Under a multicopter's hub run two rails that carry the battery and the payload. Four of these pieces hang the rails from the hub plate. Datum: the rail's axis at the hanger's middle, x along the rail, z up.

- The rail is a 10 mm aluminium tube, and has to be gripped so that it can't slide or turn.
- The hub plate's underside is at z = 56. M3 screws come down through it at x = ±5, y = 0.
- Another clamp begins at x = 10 on one side.
- The battery is swung out past the hanger, so stay within 20 mm of the rail's axis on the battery's side, +y.
- In a 3 g landing each hanger takes 26 N down and 8 N sideways, along y.
- The rail must be removable with a hand key.
- The yearly need is 12.

The pull of 26 N is slight, and the sideways 8 N decides the web. I make the web 18 mm wide and 7 mm thick, with two slots 10 mm wide to save mass. Beside the upper slot, 41 mm above the rail, 8 mm of width remains. The bending there is 8 x 41 / 65 = 5 MPa, low for PA12.

At the top the web widens to a foot 13 mm across and 9 mm high. It holds two threaded inserts side by side, so the screws go in from above the plate and never turn in bare nylon.

At the bottom is a 17 mm ring with a 10.25 mm bore, slit over its full 18 mm and pinched by one M3 screw. The lugs point down, where a key reaches them, and stay out of the battery's way. The 18 mm length keeps 1 mm clear of the next clamp.

Powder printing forms web, ring and nut pocket together.

The part in CadQuery (millimetres):

```python
"""Rail hanger."""

import cadquery as cq

M3_CLEAR = 3.4
HEAD_ROOM = 6.2
NUT_T = 2.4
NUT_ROOM = 5.5
INSERT_D = 4
INSERT_HOLE = 7.5
LUG_HALF, LUG_W, LUG_EDGE, SLIT = 6, 10, 4.5, 2
SLIP, LEAD_IN = 0.25, 0.5  # play of a tube in its clamp, and the chamfer at the mouth
LOWER_Z = 469
RAIL_D = 10
RAIL_Z = 413
RAIL_RING = 17
HANGER_W = 18
HANGER_T = 7
HANGER_SCREWS = [(-5, 0), (5, 0)]


def head_room(body, z):
    screw = cq.Workplane("XZ", origin=(0, LUG_HALF, z))
    return (
        body
        .cut(screw.circle(HEAD_ROOM / 2).extrude(-12))
        .cut(screw.circle(M3_CLEAR / 2).extrude(2 * LUG_HALF))
    )


def nut_room(body, z):
    """The pocket for a clamp's lock nut."""
    floor = cq.Workplane("XZ", origin=(0, NUT_T - LUG_HALF, z))
    return body.cut(floor.polygon(6, NUT_ROOM, circumscribed=True).extrude(14))


def pinch(body, d, slit=LUG_W):
    """Two lugs on a sleeve round a tube of d, with the slit between them and room for screw and nut."""
    z = -(d / 2 + LUG_EDGE)
    lugs = cq.Workplane(origin=(0, 0, z - 0.25)).box(LUG_W, 2 * LUG_HALF, 2 * LUG_EDGE - 0.5)
    gap = cq.Workplane(origin=(0, 0, z + 0.5)).box(slit, SLIT, 2 * LUG_EDGE + 3)
    body = body.union(lugs).cut(gap)
    return nut_room(head_room(body, z), z)


def bore(body, d, depth):
    """A tube's seat, right through, with a lead-in at both ends."""
    return (
        body
        .cut(cq.Workplane("YZ").circle((d + SLIP) / 2).extrude(depth / 2, both=True))
        .faces("<X or >X")
        .edges(cq.selectors.RadiusNthSelector(0))
        .chamfer(LEAD_IN)
    )


height = LOWER_Z - RAIL_Z
hanger = (
    cq.Workplane("XZ")
    .rect(HANGER_W, height, centered=(True, False))
    .pushPoints([(0, 18), (0, 38)])
    .slot2D(16, 10, 90)
    .extrude(HANGER_T / 2, both=True)
    .union(cq.Workplane(origin=(0, 0, height - 9)).box(HANGER_W, 13, 9, centered=(True, True, False)))
    .union(cq.Workplane("YZ").circle(RAIL_RING / 2).extrude(HANGER_W / 2, both=True))
)
hanger = bore(hanger, RAIL_D, HANGER_W)
hanger = pinch(hanger, RAIL_D, HANGER_W)
hanger = hanger.cut(
    cq.Workplane(origin=(0, 0, height))
    .pushPoints(HANGER_SCREWS)
    .circle(INSERT_D / 2)
    .extrude(-INSERT_HOLE)
)

result = hanger
```
